The isolator of a motor controller is a stack of moulded slices, 54 x 40 mm, each of which is open on one side and shut by the next; this part shuts the last one, where arcs burn at 400 V, and carries the end of the shaft. From the shaft's axis and the face that it closes, the last cam's hub, 8.9 mm across, reaches 0.85 mm past that face and the 5 mm square steel shaft 0.9 mm, and two M3 tie screws at x ±22.5 mm pull the stack together from this end, through sockets 5.6 mm wide and 1.7 mm deep in the last slice. One is needed for each of 10,000 controllers a year.

This is a lid that also has to be a bearing, so its thickness follows from the hub. A blind hole, 9.4 mm wide and 1.25 mm deep, takes the hub and the shaft's end with at least 0.35 mm to spare. In a plate of 2.5 mm that leaves 1.25 mm of closed floor, so no gas gets out and no loose strand of wire gets in along the shaft.

Two spigots, 5.4 mm wide and 1.5 mm high, enter the last slice's sockets and hold the bearing in line with the others; the tie screws run through them. The rest of the inner face is flat and lies on the slice's walls. The outer face is flat too, for the screws' washers.

It is moulded in glass-filled, flame-retardant polyamide, which is stiff under the screws and withstands the arc chamber's heat. Bearing and spigots are formed by the same half of the mould, so they stay true to each other.

The part in CadQuery (millimetres):

```python
"""Switch end plate."""

import cadquery as cq

M3_CLEAR = 3.4
DRAFT = 0.5
PLAY = 0.2
STAGE = (54, 40)
STAGE_R = 3
END_PLATE = 2.5
TIE_PITCH = 45
TIE_SPIGOT = 5.4
TIE_SPIGOT_HEIGHT = 1.5
CAM = 9

STAGE_OUTLINE = cq.Sketch().rect(*STAGE).vertices().fillet(STAGE_R).reset()
TIES = [(side * TIE_PITCH / 2, 0) for side in (-1, 1)]


def stage_blank(depth):
    """A slice of the block, with the two spigots that enter the slice before it."""
    blank = (
        cq.Workplane("XY")
        .placeSketch(STAGE_OUTLINE)
        .extrude(-depth, taper=DRAFT)
        .pushPoints(TIES)
        .circle(TIE_SPIGOT / 2)
        .extrude(TIE_SPIGOT_HEIGHT)
        .faces(">Z")
        .edges()
        .chamfer(0.3)
    )
    for x, y in TIES:
        bore = cq.Solid.makeCone(
            M3_CLEAR / 2 + 0.1,
            M3_CLEAR / 2 - 0.05,
            depth + TIE_SPIGOT_HEIGHT,
            pnt=cq.Vector(x, y, -depth),
        )
        blank = blank.cut(cq.Workplane(obj=bore))
    return blank


plate = (
    stage_blank(END_PLATE)
    .pushPoints([(0, 0)])
    .circle(CAM / 2 + PLAY)
    .cutBlind(-END_PLATE / 2)
)

result = plate
```
